Stiffen the right half of a robot cell's rear frame against sideways racking.

- Datum: the cell's centre line and the floor.
- A centre column has its side at 50 mm from the centre line and reaches down to a foot plate 6 mm above the floor.
- A corner leg has its inner side at 833 mm and ends 100 mm above the floor.
- A beam joins both; its underside is at 498 mm.
- Column, leg and beam are all 50 mm deep, with their faces in line. The part stays within that depth.
- Load: 500 N sideways at the beam, either way.
- Wet cleaning, including the floor.
- One per cell, 20 a year.

The space is closed on three sides by column, beam and leg, so a sheet welded along all three works as a shear panel. Even across its shortest upright edge, 392 mm at the leg, 500 N over 2.28 mm of sheet is only 0.6 MPa. Stiffness is what matters.

The lower edge is the free one. It slopes from 28 mm at the column to 106 mm at the leg, which uses the column's extra length and still ends above the leg's foot. A free edge of thin sheet would buckle first, so I fold a flange along it, about 31 mm deep overall. That stays inside the 50 mm frame depth. The flange stops 8 mm short at each end, clear of the upright welds.

Stainless 304 sheet, laser-cut with one bend, needs no tooling at 20 a year.

The model, in build123d:

```python
"""Right web."""

import math
from build123d import *

SHEET = 2.28
DECK_Z = 550
TUBE = 50
LEG_X = 858
LEG_Z = 100
FRAME_TOP = DECK_Z - SHEET
INNER_X = LEG_X - TUBE / 2
COLUMN_W = 100
WEB_LOW, WEB_LIP = 28, 26


def prism(plane, points, thick, radius=0, mode=Mode.ADD):
    with BuildSketch(plane) as outline:
        Polygon(*points, align=None)
        if radius:
            fillet(outline.vertices(), radius)
    extrude(outline.sketch, thick, dir=plane.z_dir, mode=mode)


def corners(x0, x1, y0, y1):
    return [(x0, y0), (x1, y0), (x1, y1), (x0, y1)]


def fold(plane, a, b, t, angle, leg=0):
    """Bends the sheet on plane along its edge a to b (metal on the left), inner radius t. Gives the leg's plane: origin at b, y outward."""
    a, b = plane.from_local_coords(a), plane.from_local_coords(b)
    edge = Plane(b, x_dir=a - b, z_dir=plane.z_dir)
    lift = 2 * t if angle > 0 else -t
    with BuildSketch(Plane(b, x_dir=edge.x_dir, z_dir=-edge.y_dir)) as section:
        Rectangle((a - b).length, t, align=Align.MIN)
    revolve(section.sketch, Axis(b + edge.z_dir * lift, edge.x_dir * math.copysign(1, angle)), abs(angle))
    bent = Plane(edge.location * Pos(0, 0, lift) * Rot(angle, 0, 0) * Pos(0, 0, -lift))
    if leg:
        prism(bent, corners(0, (a - b).length, 0, leg), t)
    return bent


low, high = Vector(COLUMN_W / 2, WEB_LOW), Vector(INNER_X, LEG_Z + 6)
inset = (high - low).normalized() * 8
with BuildPart() as web:
    prism(Plane.XZ, [low, high, (INNER_X, FRAME_TOP - TUBE), (COLUMN_W / 2, FRAME_TOP - TUBE)], SHEET)
    fold(Plane.XZ, low + inset, high - inset, SHEET, 90, WEB_LIP)

result = web.part
```
